Three planets roll inside this fixed gear, which is also a band of the gearbox's barrel, 80 mm across; 1,500 are made a year. From its rear joint face, positive toward the output, the planets (24 teeth, module 0.8, 20 degrees, centres 19.2 mm from the axis) run from -0.9 to 11.9; behind, it locates in a 64.98 mm bore and backs up a 65 mm bearing ring at -2, which can push on it with 430 N; in front, at 16, it receives a housing's 64.98 mm spigot, 2 long. It holds 37.5 N m in both directions, up to half of it at one planet, runs in grease, and is clamped by four M5 screws on a 73 mm circle.

The planets fix the tooth count: their far pitch point lies at 19.2 + 9.6 = 28.8 mm, which at module 0.8 means 72 teeth. Half of 37.5 N m at that radius is 650 N on one mesh, reversing, so I want a hard flank on a tough core: 42CrMo4, nitrided. Nitriding is cool enough to move the teeth little, so they can stay as broached.

Broaching needs teeth that run right through. They are 15.5 mm long and overlap the planets by at least 1.1 mm at each end. The blank is turned from tube.

The rear spigot is 64.96 mm and 2 long, so it reaches the bearing ring. The front socket is 65 mm and 2.5 deep, so the housing seats on the face and not on the socket's floor. Both are ground in one holding after nitriding, which keeps the barrel in line. Between the tooth roots and the 5.3 mm screw holes 4 mm of steel remains.

The model, in CadQuery:

```python
"""Ring gear. Second band of the barrel, with the origin on its rear joint face and Z toward the output."""

from math import acos, cos, hypot, pi, radians, sin, tan
import cadquery as cq

BREAK = 0.3
BARREL_D = 80
RING_L = 16
TIE_CIRCLE = 73
TIE_COUNT = 4
TIE_START = 45
TIE_HOLE_D = 5.3
SPIGOT_D = 65
SPIGOT_H = 2
SOCKET_H = 2.5
SPIGOT_PLAY = 0.02
LOOSE = 0.1
SEAT_TIGHT = 0.02
B6810 = (50, 65, 7)  # the bearing behind: bore, outside, width
MODULE, PRESSURE_ANGLE, DEDENDUM, BACKLASH = 0.8, 20, 1.25, 0.04
SUN_TEETH = 24
PLANET_TEETH = 24
RING_TEETH = SUN_TEETH + 2 * PLANET_TEETH
RING_BORE = 56.4
RING_FILLET = 0.8
TOOTH_LEAD = 0.5  # chamfer on the rear ends of the teeth, where the planets slide in


def broken(corners):
    """Corners (diameter, z) of a turned outline; a third number chamfers that corner."""
    points = []
    for k, (d, z, *size) in enumerate(corners):
        if not size:
            points.append((d, z))
            continue
        for d2, z2, *_ in (corners[k - 1], corners[(k + 1) % len(corners)]):
            share = size[0] / hypot((d2 - d) / 2, z2 - z)
            points.append((d + (d2 - d) * share, z + (z2 - z) * share))
    return points


def section(*corners):
    """Half section of a turned piece, to be revolved about Z."""
    return cq.Workplane("XZ").polyline([(d / 2, z) for d, z in broken(corners)]).close()


def polar(r, angle):
    return r * cos(angle), r * sin(angle)


def flank(teeth, inner, outer, thinning, count=3):
    """Points (radius, angle from the tooth's middle) on an involute flank."""
    pitch = MODULE * teeth / 2
    base = pitch * cos(radians(PRESSURE_ANGLE))
    involute = lambda r: tan(acos(base / r)) - acos(base / r)
    start = max(inner, base)
    radii = [start + (outer - start) * (k / (count - 1)) ** 1.5 for k in range(count)]
    return [(r, (pi * MODULE / 2 - thinning) / (2 * pitch) + involute(pitch) - involute(r)) for r in radii]


def ring_gap(count=3):
    """One flank of a gap in the ring gear."""
    return flank(RING_TEETH, RING_BORE / 2, MODULE * (RING_TEETH / 2 + DEDENDUM), -BACKLASH / 2, count)


def ring_outline():
    step, side = 2 * pi / RING_TEETH, ring_gap()
    gear = cq.Workplane("XY").moveTo(*polar(side[0][0], side[0][1] - step))
    for k in range(RING_TEETH):
        rise, fall = ([polar(r, k * step + way * a) for r, a in side] for way in (-1, 1))
        gear = (
            gear.lineTo(*rise[0])
            .threePointArc(rise[1], rise[2])
            .lineTo(*fall[2])
            .threePointArc(fall[1], fall[0])
        )
    return gear.close()


spigot, socket, pilot = B6810[1] - SEAT_TIGHT - SPIGOT_PLAY, RING_L - SOCKET_H, RING_BORE - LOOSE
ring = (
    section((pilot, -SPIGOT_H, TOOTH_LEAD), (spigot, -SPIGOT_H, BREAK), (spigot, 0), (BARREL_D, 0, BREAK),
            (BARREL_D, RING_L, BREAK), (SPIGOT_D, RING_L, BREAK), (SPIGOT_D, socket), (pilot, socket))
    .revolve(360, (0, 0, 0), (0, 1, 0))
    .edges("%CIRCLE")
    .filter(lambda edge: abs(2 * edge.radius() - SPIGOT_D) < 0.001)
    .edges("<Z")
    .fillet(RING_FILLET)
    .cut(ring_outline().extrude(RING_L, both=True))
)

result = (
    ring.copyWorkplane(cq.Workplane("XY", origin=(0, 0, RING_L)))
    .polarArray(TIE_CIRCLE / 2, TIE_START, 360, TIE_COUNT)
    .hole(TIE_HOLE_D)
)
```
